A plastic gland nut squeezes a rubber grommet round a cable of 6 to 8 mm. Turned directly against the rubber, the nut would drag and twist it. Put something between them that slides.

The parts share one axis. The grommet is 14.3 mm outside with a 7 mm bore, and sits in a round seat that is 14.3 mm at its narrowest. The nut's end face is a ring from 10.6 mm inside to about 14.6 mm outside. The cable must pass freely. Rubber must not be pushed into the nut's wider hole.

It lives in a plug meant for IP65 and may meet damp on the nut's side. 40,000 a year.

A flat ring is enough. The outside is 14 mm, which drops into the 14.3 mm seat with 0.15 mm a side and leaves only that much of the rubber bare at its outer edge. With the hole, the washer covers about three quarters of the grommet's end. The hole is 9 mm: an 8 mm cable passes with 0.5 mm round it, and the washer reaches 0.8 mm a side inside the nut's 10.6 mm hole, so it holds the rubber back there.

I choose DC01 steel, 0.8 mm thick, because it spreads the nut's push and gives the plastic a hard, smooth face to turn on. It is pierced and blanked in one stroke, tumbled so that no burr cuts the grommet, and zinc plated against damp.

The part in FreeCAD (millimetres):

```python
"""Gland washer."""

import FreeCAD as App
import Part
from FreeCAD import Vector

CABLE_HOLE = 9
THRUST_D = 14
THRUST_T = 0.8


def rod(d, z0, z1):
    """A round step about z."""
    return Part.makeCylinder(d / 2, z1 - z0, Vector(0, 0, z0))


outside = THRUST_D
inside = CABLE_HOLE
length = THRUST_T

sleeve = rod(outside, 0, length).cut(rod(inside, 0, length))

result = sleeve
Part.show(result)
```
